- Tightens a wire clamp in a 63 A terminal. It turns in place while the clamp travels along it.
- Datum: front face of a fixed copper tongue, on which the screw's tip bears.
- The clamp has 2.4 mm of M5 x 0.8 thread. The thread's front end travels from 2.7 to 9.3 mm in front of the tongue.
- The screw is reached through a plastic well, 7 mm in bore, that runs from 13.4 to 17 mm in front of the tongue. It must never fall out, and should stay as far from a finger as it can.
- Behind the well there is room 9.4 mm across.
- Tightened to 2 N m with a flat or a cross blade.
- Indoors. 3,000,000 a year.

Three million a year with a head, a recess and a thread suit cold heading and thread rolling, so the steel is soft C10C wire, zinc plated.

The shank is 10.2 mm long and threaded for 9.4 mm. That just covers the clamp's furthest position, 9.3 mm from the tip. At 2 N m the thread's 4.02 mm core sees 16 x 2,000 / (π x 4.02³) = 157 MPa of shear.

The head is 7.8 mm wide and can't leave a 7 mm well. When the clamp is unscrewed, the head bears on the well's edge and the clamp is driven back. Its top ends 13.8 mm from the tongue, 3.2 mm below the well's mouth.

A cross recess, 5 mm across and 2.2 deep, takes the cross blade, and a 0.9 mm slot the flat one. Under the recess 1.4 mm of head remains.

The part in OpenSCAD (millimetres):

```openscad
// Terminal screw. A pan head for a flat or a cross blade; the recess has upright flanks

$fn = 96;

SCREW_D = 5;
SCREW_L = 10.2;
HEAD_D = 7.8;
HEAD_H = 2.7;
DOME = 0.9;
RECESS_L = 5;
RECESS_W = 1.2;
RECESS_DEPTH = 2.2;
SLOT_W = 0.9;
SLOT_DEPTH = 1.1;

top = SCREW_L + HEAD_H + DOME;
eps = 0.01;

// Centre of the circle through three points
function circle_centre(a, b, c) =
    let (
        u = b - a,
        v = c - a,
        d = 2 * (u.x * v.y - u.y * v.x)
    )
    a + [v.y * (u * u) - u.y * (v * v), u.x * (v * v) - v.x * (u * u)] / d;

// Points of the arc from a through b to c
function arc(a, b, c, steps = 24) =
    let (
        centre = circle_centre(a, b, c),
        r = norm(a - centre),
        start = atan2(a.y - centre.y, a.x - centre.x),
        end = atan2(c.y - centre.y, c.x - centre.x)
    )
    [
        a,
        for (k = [1 : steps - 1])
            let (angle = start + (end - start) * k / steps)
            centre + r * [cos(angle), sin(angle)],
        c
    ];

module cross_recess() {
    square([RECESS_L, RECESS_W], center = true);
    square([RECESS_W, RECESS_L], center = true);
}

module screw_profile() {
    dome = arc(
        [HEAD_D / 2, SCREW_L + HEAD_H],
        [HEAD_D / 4, SCREW_L + HEAD_H + DOME * 0.75],
        [0, top]
    );
    polygon(concat(
        [
            [0, 0],
            [SCREW_D / 2 - 0.5, 0],
            [SCREW_D / 2, 0.5],
            [SCREW_D / 2, SCREW_L],
            [HEAD_D / 2, SCREW_L]
        ],
        dome
    ));
}

module screw() {
    difference() {
        rotate_extrude() screw_profile();

        translate([0, 0, top - RECESS_DEPTH])
            linear_extrude(RECESS_DEPTH + eps) cross_recess();

        translate([-HEAD_D, -SLOT_W / 2, top - SLOT_DEPTH])
            cube([2 * HEAD_D, SLOT_W, SLOT_DEPTH + eps]);
    }
}

screw();
```
